- The last link of a robot arm. Grippers bolt to it, and it houses the electronics that serve them.
- Datum: the last joint's seam plane. The tool face lies 52 mm beyond it.
- Tool side: ISO 9409-1-50-4-M6, with a 63 mm register, a 31.5 mm recess, four M6 on a 50 mm circle and a 6 mm pin.
- Joint side: a ring 88 mm across reaches 16 mm past the seam. It has eight radial M4 threads at 9.5 mm and a 3 mm pin hole 40.5 mm from the axis. The housing beside it is 102 mm across.
- Inside: a round board, 73 mm across and trimmed to 50 mm wide, on two M3 posts on a 52 mm circle. Board and wire slack need about 20 mm of depth.
- Two M8×0.5 panel sockets with 10 mm hexagons face outward, opposite each other. Four lamps must show all round, 19 mm from the seam.
- Load: up to 200 N m of tilt. IP54.
- 300 a year.

Nearly every surface here is round and on one axis, and the tool's register and the joint's bore must run true to each other. So I turn it from 6061-T6 bar, then mill and drill it.

From the joint side, an 88 mm bore takes the ring against a shoulder at 16 mm. Behind it a room 76 mm across goes down to 39 mm, which leaves 23 mm of depth for board and wires. The floor is 13 mm thick under the tool's bolts, enough for 8.5 mm of M6 thread without breaking through. At 200 N m the most loaded bolt pulls about 2.2 kN.

Two milled flats, 46 mm from the axis, seat the panel sockets in an 8 mm wall. Four 3 mm holes at 45° let the lamps shine into a shallow recess. A translucent band lies there and also covers the eight countersunk screws. Beyond the band the body narrows to 96 mm.

The model, in build123d:

```python
"""Tool flange. The seam plane is z = 0, and the tool face looks down, at z = -52."""

import math
from types import SimpleNamespace
from build123d import *

class Sizes(SimpleNamespace):
    """A named set of sizes."""
    __hash__ = object.__hash__

    def but(self, **changed):
        return Sizes(**{**vars(self), **changed})


WRIST = 121
SIDE_OFFSET = 9.9
SEAM = 3  # between a joint's housing and the link that it drives


def milled_play(d):
    """Of a pilot in a milled bore."""
    return round(0.00065 * d, 2)


TRUNK = Sizes(name="trunk", ways=3, wire="AWG14", amps=16, fuse=50, grommet=8)
WRIST_FEED = Sizes(name="wrist", ways=3, wire="AWG20", amps=4.5, fuse=15, grommet=5)
TOOL_FEED = Sizes(name="tool", ways=1, wire="AWG22", amps=1.7, fuse=2.5, grommet=3.5)
LARGE = Sizes(name="large", brake_name="large", board_name="large", bearing=("6807", 35, 47, 7), spring=(46.6, 39.2, 0.6, 2.2), plate=9, m=4, stud=8,
              shaft_bore=27.5, brake_seat=34, flats=32, ring_seat=31, tube=25, tube_body=26.5, tube_bore=22, tube_bearing=("6805", 25, 37, 7),
              brake_d=88, brake_high=30, brake_circle=76, brake_hub=42, brake_screw=40, brake_nm=7, brake_ohms=115, brake_grams=(640, 130, 70),
              ring_d=50, reader_circle=72, post_circle=104, cage_bore=91, window=60, leg_screw=65, boss=5, spacer=15, cap_post=10,
              deck_d=113, deck=5, board_d=124, board_bore=28, board_flat=55, bridge_y=30.5, bridge_pad=(70, 14), lead_bush=(12, 2.6), bore_feed=TRUNK, neck_feed=TRUNK,
              sockets={"bore": (32, -4, 0), "neck": (30, -24, 0), "bore signals": (12, -23, 90), "neck signals": (23, -42, 0),
                       "brake": (-48, -10, 90), "encoder": (-41, -26, 120), "winding": (-33, -39, 120), "sensor": (-27, -12, 90)})
ELBOW = LARGE.but(brake_name="elbow", board_name="elbow", brake_high=20, brake_screw=25, brake_nm=3, brake_ohms=165, brake_grams=(430, 90, 45), bore_feed=WRIST_FEED)
SMALL = Sizes(name="small", brake_name="small", board_name="small", bearing=("6804", 20, 32, 7), spring=(31.6, 26.4, 0.4, 1.6), plate=7.5, m=3, stud=6,
              shaft_bore=16.6, brake_seat=19.8, flats=18.8, ring_seat=18.6, tube=15, tube_body=15.8, tube_bore=13, tube_bearing=("6802", 15, 24, 5),
              brake_d=56, brake_high=20, brake_circle=48, brake_hub=26, brake_screw=25, brake_nm=1, brake_ohms=290, brake_grams=(170, 35, 18),
              ring_d=32, reader_circle=48, post_circle=64, cage_bore=57.5, window=40, leg_screw=50, boss=4, spacer=8, cap_post=20,
              deck_d=72, deck=4, board_d=86, board_bore=18, board_flat=39, bridge_y=23, bridge_pad=(40, 8), lead_bush=(8, 1.8), bore_feed=WRIST_FEED, neck_feed=WRIST_FEED,
              sockets={"bore": (26, -7, 0), "neck": (22, -19, 0), "bore signals": (9.5, -19, 90), "neck signals": (12, -33, 0),
                       "brake": (-35, -6, 90), "encoder": (-28, -19, 120), "winding": (-20.5, -29, 120), "sensor": (-21, -8, 90)})
WRIST_END = SMALL.but(board_name="wrist", bore_feed=TOOL_FEED, sockets={**SMALL.sockets, "bore": (26, -7, 180), "keys": (-10, -33.5, 0)})
ENCODER_HIGH = 18.5
ENCODER_GAP = 0.5
BOARD = 1.6
BRACKET = 1.5
OUTPUT_FACE = 4
PILOT = 2.5
BAND = 1.2
DOWEL = 3
DOWEL_LONG = 8
SEAL = (3, 4)
SEAL_TRACK = 1.5


def drive(**given):
    """One size of joint. Its stations are measured from the seam into the joint's housing, away from the flange."""
    j = Sizes(**given)
    j.seat = OUTPUT_FACE + j.out_long
    j.gear_back = j.seat + j.body_long
    j.input_end = j.gear_back + j.input_long
    j.plate_seat = j.input_end + j.carrier + j.input_m + 1.5 + PILOT
    j.plate_back = j.plate_seat + j.back.plate
    j.encoder = j.plate_back + j.back.brake_high + ENCODER_GAP
    j.deck = j.encoder + ENCODER_HIGH
    j.board = j.deck + j.back.deck + j.back.boss
    j.bracket = j.board + BOARD + j.back.spacer
    j.cap_seat = j.bracket + BRACKET + j.back.cap_post
    j.mouth = j.flange_d + 1
    j.track_d = j.sensor_d + 2 * SEAL_TRACK
    j.seal_d = j.track_d + 2 * SEAL[0]
    j.pilot_d = j.body_d + milled_play(j.body_d)
    j.rim_d = j.sensor_d - milled_play(j.sensor_d)
    j.rim_z = -(SEAM + j.deep) / 2
    j.dowel_r = j.sensor_d / 2 - 3.5
    return j


SIZE_45 = drive(size=45, gear_nm=523, tilt_nm=1127, r=103, back=LARGE, gear_grams=(6800, 2000, 860), ledge=14,
                flange_d=195, flange=16, flange_circle=180, flange_n=18, flange_m=6, flange_screw=30, body_d=160, body_long=44,
                out_d=134, out_long=32, out_circle=100, out_n=12, out_m=8, out_screw=20, bore=52, shaft_d=62,
                input_d=70, input_long=8, input_circle=61, input_m=5, input_screw=65, carrier=59, tie_circle=134, tie_m=5, tie_screw=90, plate_d=146,
                stator_d=115, stack=50, winding=6.5, gap_d=87, rotor_bore=72, slots=24, poles=28, kt=0.24, motor_rpm=2150, motor_grams=(1097, 370, 683), sleeve_d=122,
                leads=("AWG12", 27), lead_pitch=3, sensor_d=190, deep=22, web=14, rim_r=81, hub_r=59, spoke=24, slit=(14, 6), corner=5.5, rim_n=12, rim_m=6, rim_screw=20)
SIZE_32 = drive(size=32, gear_nm=178, tilt_nm=580, r=79, back=ELBOW, gear_grams=(3060, 900, 400), ledge=10,
                flange_d=147, flange=11, flange_circle=132, flange_n=12, flange_m=5, flange_screw=20, body_d=115, body_long=32.5,
                out_d=97, out_long=25, out_circle=72, out_n=12, out_m=6, out_screw=16, bore=36, shaft_d=44,
                input_d=54, input_long=7, input_circle=45, input_m=4, input_screw=40, carrier=35, tie_circle=100, tie_m=4, tie_screw=65, plate_d=113,
                stator_d=85, stack=26, winding=5.5, gap_d=63, rotor_bore=51, slots=18, poles=20, kt=0.18, motor_rpm=2700, motor_grams=(328, 170, 212), sleeve_d=91,
                leads=("AWG16", 13.5), lead_pitch=2.1, sensor_d=143, deep=19, web=10, rim_r=60, hub_r=43, spoke=18, slit=(11, 4), corner=3.5, rim_n=12, rim_m=5, rim_screw=16)
SIZE_25 = drive(size=25, gear_nm=87, tilt_nm=258, r=65, back=SMALL, gear_grams=(1428, 420, 200), ledge=8,
                flange_d=115, flange=9, flange_circle=102, flange_n=12, flange_m=4, flange_screw=16, body_d=90, body_long=27.5,
                out_d=76, out_long=21, out_circle=57, out_n=12, out_m=4, out_screw=12, bore=29, shaft_d=35,
                input_d=42, input_long=6, input_circle=35, input_m=3, input_screw=30, carrier=25.5, tie_circle=82, tie_m=3, tie_screw=50, plate_d=89,
                stator_d=70, stack=18, winding=5, gap_d=51, rotor_bore=40, slots=18, poles=20, kt=0.17, motor_rpm=3000, motor_grams=(161, 110, 112), sleeve_d=75,
                leads=("AWG18", 6.8), lead_pitch=1.7, sensor_d=111, deep=17, web=7, rim_r=46, hub_r=34, spoke=12, slit=(8, 3), corner=3.5, rim_n=12, rim_m=4, rim_screw=16)
SIZE_20 = drive(size=20, gear_nm=52, tilt_nm=187, r=51, back=WRIST_END, gear_grams=(938, 276, 120), ledge=6,
                flange_d=95, flange=8, flange_circle=84, flange_n=12, flange_m=3, flange_screw=16, body_d=74, body_long=25.5,
                out_d=62, out_long=19, out_circle=46, out_n=8, out_m=4, out_screw=12, bore=21, shaft_d=26,
                input_d=34, input_long=6, input_circle=27.5, input_m=3, input_screw=25, carrier=20.5, tie_circle=68, tie_m=3, tie_screw=45, plate_d=73.5,
                stator_d=60, stack=10, winding=4.5, gap_d=43, rotor_bore=33, slots=18, poles=20, kt=0.15, motor_rpm=3300, motor_grams=(68, 70, 54), sleeve_d=64,
                leads=("AWG20", 3.3), lead_pitch=1.4, sensor_d=88, deep=16, web=6, rim_r=36, hub_r=28, spoke=9, slit=(6, 2.5), corner=3.5, rim_n=8, rim_m=4, rim_screw=12)
TUBE_D = 120
TUBE_END = Sizes(d=110, long=55, play=0.1, bore=94, over=TUBE_D, n=12, m=5, screw=12)
FOREARM_END = Sizes(d=70, long=38, play=0.08, bore=56, over=80, n=8, m=4, screw=12)
HOUSING = {
    1: Sizes(name="J1", j=SIZE_45, belly=0, taper=7, high=270, crown=90, brow=(74, 246, 45), cut=(188, 23), wall=5,
             neck_z=118, neck_x=135 - SEAM, neck_r=103, root_r=97, blend=22, socket=SIZE_45, spigot=None, end_wall=31),
    2: Sizes(name="J2", j=SIZE_45, belly=0.5, taper=9, high=275, crown=90, brow=(82, 245, 42), cut=(167, 24), wall=5,
             neck_z=100, neck_x=143, neck_r=80, root_r=98, blend=26, socket=None, spigot=TUBE_END, end_wall=20, collar=43),
    3: Sizes(name="J3", j=SIZE_32, belly=3, taper=7, high=230, crown=78, brow=(55, 208, 46), cut=(150, 27), wall=4.5,
             neck_z=98, neck_x=97, neck_r=75, root_r=77, blend=20, socket=None, spigot=TUBE_END, end_wall=13, collar=45),
    4: Sizes(name="J4", j=SIZE_25, belly=6, taper=9, high=201, crown=84, brow=(44, 182, 46), cut=(133, 26), wall=4.5,
             neck_z=88, neck_x=137 - SIDE_OFFSET - SEAM, neck_r=79, root_r=60, blend=20, socket=SIZE_32, spigot=None, end_wall=23),
    5: Sizes(name="J5", j=SIZE_25, belly=2, taper=8, high=195, crown=72, brow=(45, 176, 44), cut=(127, 25), wall=4,
             neck_z=84, neck_x=89, neck_r=60, root_r=63, blend=18, socket=None, spigot=FOREARM_END, end_wall=10, collar=45),
    6: Sizes(name="J6", j=SIZE_20, belly=2, taper=3, high=184, crown=56, brow=(36, 168, 40), cut=(106, 25), wall=4,
             neck_z=69, neck_x=111 - SEAM, neck_r=65, root_r=40, blend=16, socket=SIZE_25, spigot=None, end_wall=21),
}
FLANGE_LONG, FLANGE_R, FLANGE_ROOM, FLANGE_FLOOR = WRIST - HOUSING[6].neck_z, 48, 38, 39
FLANGE_BOSS, FLANGE_RECESS, FLANGE_CIRCLE, FLANGE_STEP = 63, 31.5, 50, 6  # ISO 9409-1-50-4-M6
FLANGE_FLAT, TOOL_SOCKET_Z, LAMP_RING, LAMP_Z, LAMPS = 46, -34, 22, -19, (45, 135, 225, 315)
TOOL_BOARD_CIRCLE = 52
UP = (Align.CENTER, Align.CENTER, Align.MIN)
FLIP = Rot(180, 0, 0)
PITCH = {2.5: 0.45, 3: 0.5, 4: 0.7, 5: 0.8, 6: 1, 8: 1.25, 10: 1.5, 12: 1.75}
CLEAR = {2.5: 2.9, 3: 3.4, 4: 4.5, 5: 5.5, 6: 6.6, 8: 9, 10: 11, 12: 13.5}


def frame(origin, x, z):
    return Plane(origin, x, z).location


def polar(r, angle, z=0):
    return r * math.cos(math.radians(angle)), r * math.sin(math.radians(angle)), z


def spaced(n):
    """n angles at even steps, half a step off the x axis."""
    return [(k + 0.5) * 360 / n for k in range(n)]


def circle_of(d, angles, z, up=True):
    """Places on a bolt circle, whose z points out of the face."""
    return [Pos(*polar(d / 2, a, z)) * (Location() if up else FLIP) for a in angles]


def round_about(r, angles, z):
    """Places on a cylinder, whose z points outward."""
    return [frame(polar(r, a, z), (0, 0, 1), polar(1, a)) for a in angles]


def broken(corners):
    """An outline of (r, z); a third number chamfers that corner."""
    points = []
    for k, (r, z, *size) in enumerate(corners):
        for other in (corners[k - 1], corners[(k + 1) % len(corners)]) if size else ():
            share = size[0] / math.dist((r, z), other[:2])
            points.append((r + (other[0] - r) * share, z + (other[1] - z) * share))
        points += [] if size else [(r, z)]
    return points


def section(corners):
    """The half section of a round piece."""
    return Face(Wire.make_polygon([(r, 0, z) for r, z in broken(corners)]))


def turned(corners):
    return Solid.revolve(section(corners), 360, Axis.Z)


def drilled(places, d, depth, **more):
    return Sizes(**{**dict(places=places, d=d, depth=depth, thread=None, ream=False, sink=0, well=None, through=True), **more})


def tapped(places, m, depth, through=False, pitch=None):
    pitch = pitch or PITCH[m]
    return drilled(places, round((m - pitch) * 20) / 20, depth + (0 if through else 2 * pitch), thread=(m, pitch, depth), through=through)


def reamed(places, d, depth, through=False):
    return drilled(places, d, depth, ream=True, through=through)


def holes(sets):
    """The solids that sets of holes take away."""
    tools = []
    for h in sets:
        r, above = h.d / 2, 0.5
        if h.thread and h.through:
            side = [(h.thread[0] / 2, -h.depth), (h.thread[0] / 2, above)]
        elif h.thread or h.well:
            wide, deep = (h.thread[0], h.thread[2]) if h.thread else h.well
            side = [(r, -h.depth), (r, -deep), (wide / 2, -deep), (wide / 2, above)]
        elif h.sink:
            side = [(r, -h.depth), (r, r - h.sink / 2), (h.sink / 2 + above, above)]
        else:
            side = [(r, -h.depth), (r, above)]
        tool = turned([(0, above), (0, -h.depth), *side])
        tools += [place * tool for place in h.places]
    return tools


def rim_screws(j):
    return round_about(j.r - BAND - 0.3, spaced(j.rim_n), j.rim_z)


def socket_holes(j, at=Location()):
    return [reamed([at * Pos(j.dowel_r, 0, -j.deep)], DOWEL, DOWEL_LONG / 2),
            drilled([at * p * Pos(0, 0, 0.3) for p in rim_screws(j)], CLEAR[j.rim_m], j.r - j.sensor_d / 2, sink=2.24 * j.rim_m + 0.6)]


def flange_outline():
    j, face = SIZE_20, -FLANGE_LONG
    return [(0, face + FLANGE_STEP), (FLANGE_RECESS / 2, face + FLANGE_STEP), (FLANGE_RECESS / 2, face, 0.5), (FLANGE_BOSS / 2, face, 0.5), (FLANGE_BOSS / 2, face + FLANGE_STEP),
            (FLANGE_R, face + FLANGE_STEP, 2.5), (FLANGE_R, -LAMP_RING - 4), (j.r - 0.4, -LAMP_RING - 1), (j.r - 0.4, -LAMP_RING), (j.r - BAND, -LAMP_RING), (j.r - BAND, -SEAM),
            (j.sensor_d / 2, -SEAM, 0.6), (j.sensor_d / 2, -j.deep), (FLANGE_ROOM, -j.deep), (FLANGE_ROOM, -FLANGE_FLOOR), (0, -FLANGE_FLOOR)]


TOOL_SOCKETS = round_about(FLANGE_FLAT, (0, 180), TOOL_SOCKET_Z)


def flange_holes():
    return [tapped(circle_of(FLANGE_CIRCLE, spaced(4), -FLANGE_LONG, False), 6, 8.5), reamed(circle_of(FLANGE_CIRCLE, (0,), -FLANGE_LONG, False), 6, 7),
            tapped(circle_of(TOOL_BOARD_CIRCLE, (90, 270), -FLANGE_FLOOR), 3, 7), *socket_holes(SIZE_20),
            tapped(TOOL_SOCKETS, 8, FLANGE_FLAT - FLANGE_ROOM + 1, through=True, pitch=0.5), drilled(round_about(SIZE_20.r - BAND, LAMPS, LAMP_Z), 3, 13)]


with BuildPart() as flange:
    revolve(section(flange_outline()), Axis.Z)
    with Locations(*[p * Pos(-6, 0, 0) for p in TOOL_SOCKETS]):
        Box(26, 40, 5, align=UP, mode=Mode.SUBTRACT)  # flats under the tool sockets
    add(holes(flange_holes()), mode=Mode.SUBTRACT)

result = flange.part
```
